- Geared edge of a hand exoskeleton's middle section: it rolls on the palm's rail at one end and drives the tip's rail at the other.
- One above and one below the plate: 20 a year.
- Datum: the plate's edge, midway between two pivots at x = ±30.
- Plate: y −10 to 12, M4 nut under the centre. Round the screw, a finger strap's eye turns on a 6 mm spacer, in a groove 2 mm deep under the rail.
- At each pivot a 10 mm bush, flange seated 19 mm above the edge, reaches 10 mm down into the plate.
- Side links, 20 mm wide with round ends, turn above 20.5 mm at both pivots and lead outward.
- Mating sectors: module 2, 15 teeth to the circle, 25° flanks, axes at x = ±60; each swing is 32°.
- Worst load: 322 N on one tooth.
- Dry room.

I want a single part for both edges, so the rail is symmetrical end to end: turned over, the upper one becomes the lower. It is printed in PETG, with both bush seats reamed.

The middle block is 38 mm long and 28 high. It stops 11 mm short of each pivot, which clears the side links' 10 mm round ends. The sectors beyond are 19 mm high, level with the bush flange's seat.

Each end has four teeth out of fifteen. The 32° swing rolls through only 1.3 pitches. Their full 19 mm width and 1 mm root radii are there for the 322 N. I thin each tooth by 0.15 mm for the print; the mating rails' teeth are thinned as much, so each mesh has 0.3 mm of backlash. Behind the teeth the ends are round about the pivots, so nothing closes there. In front it does: as the hand shuts, the bare teeth run together within the thumb's reach, and the gap falls to nothing where a finger needs 25 mm. So I ask the side links' designer for a lip and a nose on each link. The link's edge ends 10 mm in front of the pivots' line; midway between the pivots a lip, 18 mm wide and as thick as the link, carries it on to 17 mm. Under the lip hangs the nose that fills this wedge: 19.5 mm down from the link's underside, from 10 to 17 mm in front of the pivots' line, and 1 mm clear of both sectors' tip circles of 17 mm radius. The rail suits both: its teeth and the ramps behind them stay inside those circles, and at full swing its middle block keeps over 9 mm from the lip. Until the links have lip and nose, the joints mustn't be driven.

The two bushes sit in rail and plate at once and already fix the rail's position. One M4 screw in the centre is then enough to hold it down, with its head sunk below the top.

CAD program (CadQuery, mm):

```python
"""Middle rail."""

import math
import cadquery as cq

LINK_PITCH, MIDDLE_PITCH = 30, 60
FRONT = -10
BACK = 12
RAIL_H = 28
SECTOR_H = 19
SHOULDER = 11
RAIL_BLEND = 2
BUSH_D = 10
RAIL_MODULE, RAIL_PRESSURE, RAIL_ROOT, PRINT_BACKLASH = 2, 25, 1, 0.15
RAIL_TEETH = LINK_PITCH // RAIL_MODULE
RAIL_SEAT = 22
SCREW = {3: (5.5, 2.5, 0.5, 3.4), 4: (7, 3, 0.7, 4.5), 5: (8.5, 4, 0.8, 5.5), 6: (10, 5, 1, 6.6)}
LEAD_IN = 0.4


def polar(radius, angle):
    return radius * math.cos(math.radians(angle)), radius * math.sin(math.radians(angle))


def rail_sector(teeth):
    """A rail's left end: teeth about the pivot with round roots, the foremost backed by a ramp from the shoulder.
    Behind them it is round about the pivot, so that no two faces shut there as the hand opens."""
    pitch, step = LINK_PITCH / 2, 360 / RAIL_TEETH
    base, root, tip = pitch * math.cos(math.radians(RAIL_PRESSURE)), pitch - 1.25 * RAIL_MODULE, pitch + RAIL_MODULE
    last = 180 + (teeth - 1) * step
    rear = (-math.sqrt(root ** 2 - BACK ** 2), BACK)
    middle = base + 0.4 * (tip - base)

    def involute(r):
        return math.tan(math.acos(base / r)) - math.acos(base / r)

    def half(r):
        """Half a tooth's angle at a radius; the flanks are parallel inside the base circle."""
        angle = (math.pi * RAIL_MODULE / 2 - PRINT_BACKLASH) / (2 * pitch) + involute(pitch) - involute(max(r, base))
        return math.degrees(angle) * max(1, base / r)

    profile = (
        cq.Workplane("XY")
        .lineTo(*rear)
        .threePointArc(polar(root, 140), polar(root, 180 - half(root)))
    )
    for k in range(teeth):
        a = 180 + k * step
        profile = (
            profile.lineTo(*polar(base, a - half(base)))
            .threePointArc(polar(middle, a - half(middle)), polar(tip, a - half(tip)))
            .threePointArc(polar(tip, a), polar(tip, a + half(tip)))
            .threePointArc(polar(middle, a + half(middle)), polar(base, a + half(base)))
            .lineTo(*polar(root, a + half(root)))
        )
        if k + 1 != teeth:
            profile = profile.threePointArc(polar(root, a + step / 2), polar(root, a + step - half(root)))

    face = cq.Face.makeFromWires(profile.close().val())
    roots = [
        v for v in face.Vertices()
        if abs(math.hypot(v.X, v.Y) - root) < 0.01 and 168 < math.degrees(math.atan2(v.Y, v.X)) % 360 < last
    ]
    face = face.fillet2D(RAIL_ROOT, roots)
    toothed = cq.Workplane(obj=cq.Solid.extrudeLinear(face, cq.Vector(0, 0, SECTOR_H)))

    ramp = (
        cq.Workplane("XY")
        .polyline([
            (SHOULDER, FRONT),
            polar(tip - 0.1, last),
            polar(root - 3, last - 20),
            rear,
            (SHOULDER, BACK),
        ])
        .close()
        .extrude(SECTOR_H)
    )
    return toothed.union(ramp)


half = MIDDLE_PITCH / 2
sector = rail_sector(4).translate((-half, 0, 0))

part = (
    cq.Workplane("XY", origin=(0, (FRONT + BACK) / 2, 0))
    .box(2 * (half - SHOULDER), BACK - FRONT, RAIL_H, centered=(True, True, False))
    .edges("|X and >Z")
    .fillet(RAIL_BLEND)
    .union(sector)
    .union(sector.mirror("YZ"))
)

# Seats of 10 H7 for the bushes, with a lead-in
part = (
    part.copyWorkplane(cq.Workplane("XY", origin=(0, 0, SECTOR_H)))
    .pushPoints([(-half, 0), (half, 0)])
    .cskHole(BUSH_D, BUSH_D + 2 * LEAD_IN, 90)
)

# Counterbored hole for the M4 screw
result = (
    part.copyWorkplane(cq.Workplane("XY", origin=(0, 0, RAIL_H)))
    .pushPoints([(0, 0)])
    .cboreHole(SCREW[4][3], SCREW[4][0] + 0.6, RAIL_H - RAIL_SEAT)
)
```
